Covers of a floor-cleaning robot are screwed to small brackets, welded to the flat underside of a steel plate. Each holds an M5 rivet nut, 7 mm in diameter and 11.5 mm long, with its axis parallel to the plate and 17 mm from it, and its face flush with the bracket's outer face; someone pulling at a cover may load the screw with 100 N along its axis. Behind two of the brackets the plate has a 35 mm cable hole: its edge begins 23.8 mm from the bracket's outer face, and its rubber grommet stands 1 mm out of the underside. One robot has eight, so 12,000 are needed a year, and they are coated together with the frame.

A plain angle does this: one leg is welded to the plate and the other takes the nut. It is laser cut from 3 mm S235 and bent once, 20 mm wide, in the same steel as the frame so that it welds without trouble.

The pull bends the upright leg at its root: 100 N × 17 mm / (20 × 3²/6) = 57 MPa, a quarter of the yield.

The 7 mm hole is cut flat, before bending. Its edge stays 7.5 mm from where the bend begins, so it remains round for the rivet nut, and 6.5 mm of metal is left beyond it at the free end. The foot is 20 mm long and points away from the cover, behind the nut's face, so the weld never stands between cover and bracket. A foot of 25 mm, as the robot's other brackets have, would reach 1.2 mm over the two cable holes and meet their grommets; this one leaves 3.8 mm to the hole.

The part in OpenSCAD (millimetres):

```openscad
// Short bracket.

$fn = 96;

BRACKET_T = 3;
BRACKET_W = 20;
SHORT_HOLE = 17;
SHORT_FOOT = 20;  // it ends 3.8 before the cable holes
RIVET_NUT_D = 7;

function arc(center, r, from, to, steps = $fn / 4) =
    [for (i = [0:steps]) let (a = from + (to - from) * i / steps) center + r * [cos(a), sin(a)]];

// The section of an angle whose outer corner is the origin.
module ell(foot, leg, t, r) {
    center = [r + t, r + t];
    polygon(concat(
        arc(center, r + t, 180, 270),
        [[foot, 0], [foot, t]],
        arc(center, r, 270, 180),
        [[t, leg], [0, leg]]
    ));
}

// An angle with its hole at the origin, in its outer face; its foot lies reach away toward -y, which for the short bracket is up in the robot, and points to -z.
module make_bracket(reach, hole, foot) {
    difference() {
        translate([0, -reach, 0])
            rotate([0, 90, 0])
                linear_extrude(height = BRACKET_W, center = true)
                    ell(foot, reach + 10, BRACKET_T, 3);
        cylinder(d = hole, h = 10, center = true);
    }
}

make_bracket(SHORT_HOLE, RIVET_NUT_D, SHORT_FOOT);
```
